A gearmotor sticks up through the roof of our lawn robot. The pod is the housing over it.

Datum: floor under the rear axle, x forward, z up, mm.
- Motor: 32 across, centred at (156,0), top at z 335.
- Four bosses on the roof, tops at z 288, at (136,±27) and (220,±27), each for a self-sealing 4.2 mm screw from above, with an O-ring under its head.
- A rubber neck, 130 × 100 with 24 mm corners, from x 113 to 243, top at z 306. Its sealing lip lies from 4 to 8 inside that outline and wants 0.6 mm of squeeze.
- A separate cap closes the top and hides the screws. Its two 4 mm pegs, at (178,±26), go into 8 × 6 grommets that stand at z 345.

The mower may not exceed 400 mm in height. An opened lid leans on the pod, with no other load. Sun and hose jets. 1,500 a year.

This is a visible cover, so I mould it in gloss ASA with 3 mm walls. The foot is at z 302, 179 mm long and 124 wide at most, which overlaps the neck's top by 4 mm. The crown rises to about 352, clearing the motor by over 10 mm inside, and leaves the cap's thickness on top.

A 2 mm rib inside follows the neck's lip and ends at z 305.4, pressing it by 0.6 mm. The screw posts meet the bosses at 288 and set that squeeze, however hard the screws are driven.

The screws sit at the bottom of 8.6 mm wells that open upward, so the pod goes on and comes off from above. The cap covers the wells but doesn't seal them; the O-rings under the screw heads keep hose water from running through the screw holes to the motor. Two blind sockets of 7.4 mm grip the 8 mm grommets for the cap.

The louvres round the crown are only grooves, 1.1 mm deep. Real slots would let the hose in. Everything inside draws downward and the wells draw upward, so the mould needs no side cores.

The model, in CadQuery:

```python
"""Pod."""

from math import atan2, copysign, cos, degrees, radians, sqrt, tan
import cadquery as cq

SIDES = (-1, 1)
WALL, THIN = 3, 2.5
FINE = 0.6
ROOT = 0.8
STRETCH = 0.3
CLEAR = {3: 3.4, 4: 4.5, 5: 5.5, 6: 6.6}


def mirrored(half):
    """A whole outline from its half on the +y side."""
    return [*half, *[(p[0], -p[1], *p[2:]) for p in reversed(half) if p[1]]]


def box(x0, x1, y0, y1, r=0):
    return [(x0, y0, r), (x1, y0, r), (x1, y1, r), (x0, y1, r)]


def both(places):
    """Places on the left with their twins on the right."""
    return [(p[0], s * p[1], *p[2:]) for p in places for s in (SIDES if p[1] else (1,))]


NECK_PLAN = box(113, 243, -50, 50, 24)
NECK_TOP = 306
NECK_WALL = 4
NECK_SQUEEZE = 0.6
POD_PLAN = mirrored([(100, 62, 14), (279, 57, 14)])
POD_Z, POD_X, POD_DECK, POD_DECK_R, POD_TOP, POD_TOP_R = 302, 189, 338, 700, 355, 600
CROWN_PLAN = mirrored([(111, 56, 24), (263, 54, 24)])
CROWN_FOOT = 328
CROWN_DRAFT = 35
LOUVRE_PITCH, LOUVRE_W, SIDE_LOUVRES, END_LOUVRES = 8.5, 3.6, 12, 7
POD_SCREWS, POD_SEAT = both([(136, 27), (220, 27)]), 288
POD_PEGS, GROMMET_Z = [(178, -26), (178, 26)], POD_TOP - 10


def outline(corners, inset=0, z=0):
    """A closed wire through corners (x, y, radius), moved inward by inset."""
    points = [cq.Vector(x, y, z) for x, y, r in corners]
    sense = copysign(1, sum(a.x * b.y - a.y * b.x for a, b in zip(points, points[1:] + points[:1])))
    bends = []
    for k, corner in enumerate(corners):
        come = (points[k] - points[k - 1]).normalized()
        go = (points[(k + 1) % len(points)] - points[k]).normalized()
        turn = come.getAngle(go)
        tip = points[k] + cq.Vector(-come.y - go.y, come.x + go.x, 0) * (sense * inset / (1 + come.dot(go)))
        r = corner[2] - inset
        run = r * tan(turn / 2)
        bends.append((tip - come * run, tip + (go - come).normalized() * (r / cos(turn / 2) - r), tip + go * run))
    edges = []
    for bend, following in zip(bends, bends[1:] + bends[:1]):
        edges += [cq.Edge.makeThreePointArc(*bend), cq.Edge.makeLine(bend[-1], following[0])]
    return cq.Wire.assembleEdges(edges)


def prism(corners, z0, z1, inset=0, draft=0):
    """An outline drawn from z0 to z1, narrowing on its way by the draft."""
    start = outline(corners, inset, z0)
    if not draft:
        return cq.Workplane(obj=cq.Solid.extrudeLinear(start, [], cq.Vector(0, 0, z1 - z0)))
    end = outline(corners, inset + (z1 - z0) * tan(radians(draft)), z1)
    return cq.Workplane(obj=cq.Solid.makeLoft([start, end], True))


def peg(at, d, z0, z1, draft=0):
    """A round post, d across at z0, narrowing toward z1 by the draft."""
    if not draft:
        return cq.Workplane(origin=(*at, z0)).circle(d / 2).extrude(z1 - z0)
    top = d / 2 - (z1 - z0) * tan(radians(draft))
    return cq.Workplane(obj=cq.Solid.makeCone(d / 2, top, z1 - z0, cq.Vector(*at, z0)))


def together(pieces):
    """Several pieces on one workplane, each a solid of its own."""
    return cq.Workplane().newObject([solid for piece in pieces for solid in piece.solids().vals()])


def dome(x, top, radius, reach=130):
    """All that lies under a wide spherical crown."""
    rise = sqrt(radius**2 - reach**2)
    half = degrees(atan2(reach, rise))
    return (
        cq.Workplane("XZ")
        .moveTo(-reach, rise)
        .threePointArc((0, radius), (reach, rise))
        .lineTo(reach, rise - 150)
        .lineTo(-reach, rise - 150)
        .close()
        .revolve(2 * half, (0, 0), (1, 0))
        .rotate((0, 0, 0), (1, 0, 0), -half)
        .translate((x, 0, top - radius))
    )


def inside_corners(piece, region):
    """The sharp edges in a piece's hollows, chosen by their middles."""
    solid = piece.solids().val()

    def hollow(edge):
        mid = edge.positionAt(0.5)
        if not region.isInside(mid):
            return False
        faces = edge.ancestors(solid, "Face").Faces()
        if len(faces) != 2:
            return False
        a, b = [face.normalAt(mid).normalized() for face in faces]
        # Beside a hollow edge, a step off one face lands in material behind the other
        return a.cross(b).Length > 0.5 and solid.isInside(mid + (a - b) * 0.01)

    return piece.edges().filter(hollow)


def crown(inset=0):
    """The louvred hip of the pod."""
    return prism(CROWN_PLAN, CROWN_FOOT - 2, POD_TOP + 1, inset / cos(radians(CROWN_DRAFT)) - 1.4, CROWN_DRAFT)


def pod_top(depth):
    return dome(POD_X, POD_TOP - depth, POD_TOP_R - depth)


def pod_skin(inset=0):
    base = (
        prism(POD_PLAN, POD_Z - bool(inset), 345, inset, 2)
        .intersect(dome(POD_X, POD_DECK - inset, POD_DECK_R - inset))
        .faces(">Z")
        .edges()
        .fillet(4 - inset)
    )
    return base.union(crown(inset).intersect(pod_top(THIN + inset)))


middle = (CROWN_PLAN[0][0] + CROWN_PLAN[1][0]) / 2
slots = [
    cq.Workplane(origin=(middle + (k - (SIDE_LOUVRES - 1) / 2) * LOUVRE_PITCH, 0, 320)).rect(LOUVRE_W, 140).extrude(40)
    for k in range(SIDE_LOUVRES)
]
slots += [
    cq.Workplane(origin=(190, (k - (END_LOUVRES - 1) / 2) * LOUVRE_PITCH, 320)).rect(180, LOUVRE_W).extrude(40)
    for k in range(END_LOUVRES)
]
for x, y, r in CROWN_PLAN:
    way = degrees(atan2(copysign(1, y), copysign(1, x - middle)))
    slots += [
        cq.Workplane(origin=(22, 0, 320))
        .rect(36, 3)
        .extrude(40)
        .rotate((0, 0, 0), (0, 0, 1), way + turn)
        .translate((x - copysign(r, x - middle), y - copysign(r, y), 0))
        for turn in (-18, 18)
    ]
facing = prism(CROWN_PLAN, 320, 360, -5).cut(
    together([prism(CROWN_PLAN, 319, 361, 12.4, 1), crown(1.1), dome(POD_X, POD_DECK + 1.5, POD_DECK_R)]),
    clean=False,
)
pod = pod_skin().cut(together([slot.intersect(facing) for slot in slots])).cut(pod_skin(WALL))

# Rib that presses the neck, screw towers and sockets for the cap
rib = prism(NECK_PLAN, NECK_TOP - NECK_SQUEEZE, 350, NECK_WALL + 0.4, -FINE).cut(
    prism(NECK_PLAN, NECK_TOP - 2, 351, NECK_WALL + 2.4, FINE)
)
pod = pod.union(
    together(
        [
            rib.intersect(pod_skin(2)),
            *[peg(p, 13, POD_SEAT, 360, -FINE).intersect(pod_top(THIN + 1)) for p in POD_SCREWS],
            *[peg(p, 11.5, GROMMET_Z - 2, 360, -1).intersect(pod_top(THIN + 1)) for p in POD_PEGS],
        ]
    )
)
within = prism(NECK_PLAN, NECK_TOP, POD_TOP - THIN - WALL + 0.1, NECK_WALL + 2).val()
pod = inside_corners(pod, within).fillet(ROOT)
pod = pod.cut(
    together(
        [
            *[peg(p, 8.6, POD_SEAT + WALL, 360, -FINE) for p in POD_SCREWS],
            *[peg(p, 8 - 2 * STRETCH, GROMMET_Z, 360, -FINE) for p in POD_PEGS],
        ]
    )
).cut(together([peg(p, CLEAR[4], POD_SEAT - 1, POD_SEAT + 5) for p in POD_SCREWS]))

result = pod
```
